A robot vacuum's drive wheel needs a hub between its steel axle and its soft tyre. Distances in mm are inboard from the gearbox's face.

- The tyre is moulded round the hub. It is 69 across and 15.5 wide, with its middle at 8.5.
- The axle is 4 across and knurled from 8.8 to 15.25; its 7 mm head bears on the hub at 15.95.
- The axle's bush sits in a round housing on the gearbox, 11.6 across, that ends at 8.2. Hair must be kept from it.
- The wall of the wheel well is at 18.3.
- Loads: 13 N standing, and 0.35 N m when the wheel is jammed.
- 200,000 are needed a year, two for each robot.

The tyre must not creep under 0.35 N m, which is 0.35 / 0.0265 = 13 N at the rim. Twelve dovetails round the 53 mm rim take it. They stand 2 mm high and widen outward to 7 mm, so the tyre can't lift off them either.

The hub is moulded in ABS as a cup, with a 2.5 mm rim and a closed inboard face of 2.5 mm. The mould parts at the dovetails. Six ribs of 1.6 mm tie the rim to the middle.

A boss 8.4 mm across, with a 3.9 mm bore, is pressed on the axle's knurl and ends 0.2 mm short of the bush's housing. Round it a collar reaches about 5 mm over that housing with a gap of about 0.85 mm. Hair has to pass this narrow ring before it gets to the bush.

The part in CadQuery (millimetres):

```python
"""Wheel hub. The axle lies along z; z = 0 is the gearbox's face, and inboard is -z."""

import math
import cadquery as cq

DRAFT = 0.6  # degrees
WALL = 2.5
TRACK = 219
TYRE_W = 15.5
RIM_D = 53
AXLE_D = 4
CASE_X = 118


def post(d, z0, z1, draft=DRAFT):
    """A round pin or hole about the axle, of diameter d at z0, narrowing toward z1 by the draft."""
    length = abs(z1 - z0)
    way = cq.Vector(0, 0, math.copysign(1, z1 - z0))
    end_r = d / 2 - length * math.tan(math.radians(draft))
    return cq.Workplane(obj=cq.Solid.makeCone(d / 2, end_r, length, cq.Vector(0, 0, z0), way))


BUSH_END = -8.2
TYRE_MID = TRACK / 2 - CASE_X
HUB_FACE = TYRE_MID - TYRE_W / 2


def wheel_rim():
    """The hub's outside, about the tyre's middle: twelve dovetails key the tyre that is moulded over it."""
    r, half = RIM_D / 2, TYRE_W / 2 - 0.3
    drum = (
        cq.Workplane("XZ")
        .polyline([(0, -half), (r - 0.1, -half), (r, -1.5), (r, 1.5), (r - 0.1, half), (0, half)])
        .close()
        .revolve(360, (0, 0, 0), (0, 1, 0))
    )
    dovetail = (
        cq.Workplane("XY", origin=(0, 0, -1.5))
        .polyline([(r - 1, -2.5), (r + 2, -3.5), (r + 2, 3.5), (r - 1, 2.5)])
        .close()
        .extrude(3)
    )
    for a in range(0, 360, 30):
        drum = drum.union(dovetail.rotate((0, 0, 0), (0, 0, 1), a))
    return drum


def make_wheel_hub():
    z0, z1, r = HUB_FACE + 0.3, HUB_FACE + TYRE_W - 0.3, RIM_D / 2
    hub = wheel_rim().translate((0, 0, TYRE_MID))
    hub = hub.cut(post(RIM_D - 2 * WALL, z1, z0 + WALL, 1))

    collar = post(16.6, z0, z1 - 2, 1).cut(post(13, z0, z1, -1))  # the collar keeps hair from the bush
    hub = hub.union(post(8.4, z0, BUSH_END - 0.2)).union(collar)

    rib = (
        cq.Workplane("XY", origin=(0, 0, z0 + 1))
        .center((7.4 + r - 1) / 2, 0)
        .rect(r - 1 - 7.4, 1.6)
        .extrude(z1 - 3 - (z0 + 1), taper=1)
    )
    for a in range(0, 360, 60):
        hub = hub.union(rib.rotate((0, 0, 0), (0, 0, 1), a))

    bore = cq.Workplane("XY", origin=(0, 0, z0)).circle((AXLE_D - 0.1) / 2).extrude(-z0)
    lead_in = post(AXLE_D - 0.1 + 2 * 0.4, z0, z0 + 0.5, 45)
    return hub.cut(bore).cut(lead_in)


result = make_wheel_hub()
```
